The lead of a car servo leaves through the case's end wall. This part must hold it there, keep it from kinking and close the opening against splashes. A 20 N pull on the lead must not reach the solder joints.

- Lead: flat, three PVC-insulated cores of 1.3 mm side by side, 3.9 mm wide in all.
- Wall: 1.2 mm thick. Its notch is open at the lower rim, 5.6 mm wide there and 3.3 mm high, with rounded upper corners.
- From that rim, the lead's centre is 1.8 mm up.
- The cover closes the notch from below. Its lip stands 0.05 mm behind the wall and reaches 0.75 mm above the rim.
- A 0.6 mm O-ring runs round the lip, and passes between it and this part.

Yearly need: 30,000.

A soft part can seal the notch by its own squeeze, and TPE can be moulded straight onto the lead in a grade that bonds to PVC. The pull then passes from the insulation into the part with no clamp. The mould parts in the lead's plane and shuts on it at both ends.

The neck is 5.9 mm wide and 3.5 high, so the notch squeezes it by 0.15 to 0.2 mm a side and by 0.2 mm in height. A tapered rebate at its foot leaves room for the O-ring.

Behind the wall a flange, 7.2 mm wide and 1.2 thick, stands on the cover's lip. It overlaps the notch by 0.8 mm at each side and 1.5 mm above, of which the chamfer on its top edge takes 0.3 mm. About 13 mm² is left to bear on the wall, so 20 N presses it with 1.5 MPa.

Outside, a 7 x 3.8 mm collar covers the notch's edge. From it a 5 mm boot tapers to 5.2 x 2.6 mm, so that the lead's bending spreads out. The pull still has to be tested.

The model, in CadQuery:

```python
"""Strain relief. Moulded onto the lead and bonded to its insulation. From the case's end face, about the lead; the boot points to -X."""

import math
import cadquery as cq

WALL = 1.2
MIDDLE_Z = 2.3
LIP_PLAY = 0.05
ENTRY = 0.3
GLAND_W = 0.55
GLAND_H = 0.75
GLAND_TAPER = 15
WIRE_D = 1.3
NOTCH_W, NOTCH_H, NECK_SQUEEZE, LEAD_WAIST = 5.5, 3.3, 0.2, 0.6
FLANGE_W, FLANGE_T, FLANGE_RISE = 7.2, 1.2, 1.5
LEAD_Z = 4.1
COLLAR_W, COLLAR_H, COLLAR_T, BOOT_L = 7, 3.8, 1.1, 5
BOOT_ROOT, BOOT_TIP = (6.2, 3.2), (5.2, 2.6)


def flat_lead(length):
    """The three cores of the lead and the webs between them, along X."""
    lead = cq.Workplane("YZ").rect(2 * WIRE_D, LEAD_WAIST).extrude(length, both=True)
    for y in (-WIRE_D, 0, WIRE_D):
        lead = lead.union(cq.Workplane("YZ").center(y, 0).circle(WIRE_D / 2).extrude(length, both=True))
    return lead


foot, neck_l, lip_top = MIDDLE_Z - LEAD_Z, WALL + LIP_PLAY, MIDDLE_Z + GLAND_H - LEAD_Z

boot_root = cq.Sketch().rect(*BOOT_ROOT).vertices().fillet(0.6).reset()
boot_tip = cq.Sketch().rect(*BOOT_TIP).vertices().fillet(0.6).reset()
boot = (
    cq.Workplane("YZ", origin=(-COLLAR_T - BOOT_L, 0, 0))
    .placeSketch(boot_tip, boot_root.moved(cq.Location(cq.Vector(0, 0, BOOT_L))))
    .loft()
)
collar = cq.Workplane("YZ").rect(COLLAR_W, COLLAR_H).extrude(-COLLAR_T).edges("|X").fillet(0.5)

# Neck, rounded to enter the notch that squeezes it, with a rebate for the gasket
neck = (
    cq.Workplane("XY", origin=(0, 0, foot))
    .box(neck_l, NOTCH_W + 2 * NECK_SQUEEZE, NOTCH_H + NECK_SQUEEZE, centered=(False, True, False))
    .faces(">Z")
    .edges("|X")
    .fillet(0.8)
)
gland = (
    cq.Workplane("XZ")
    .polyline([
        (neck_l - GLAND_W, foot),
        (neck_l, foot),
        (neck_l, lip_top),
        (neck_l - GLAND_W + GLAND_H * math.tan(math.radians(GLAND_TAPER)), lip_top),
    ])
    .close()
    .extrude(COLLAR_W, both=True)
)

# Flange behind the wall, which stands on the cover's lip
flange = (
    cq.Workplane("XY", origin=(neck_l, 0, lip_top))
    .box(FLANGE_T, FLANGE_W, NOTCH_H - GLAND_H + FLANGE_RISE, centered=(False, True, False))
    .faces(">Z")
    .edges()
    .chamfer(ENTRY)
)

result = boot.union(collar).union(neck.cut(gland)).union(flange).cut(flat_lead(2 * BOOT_L))
```
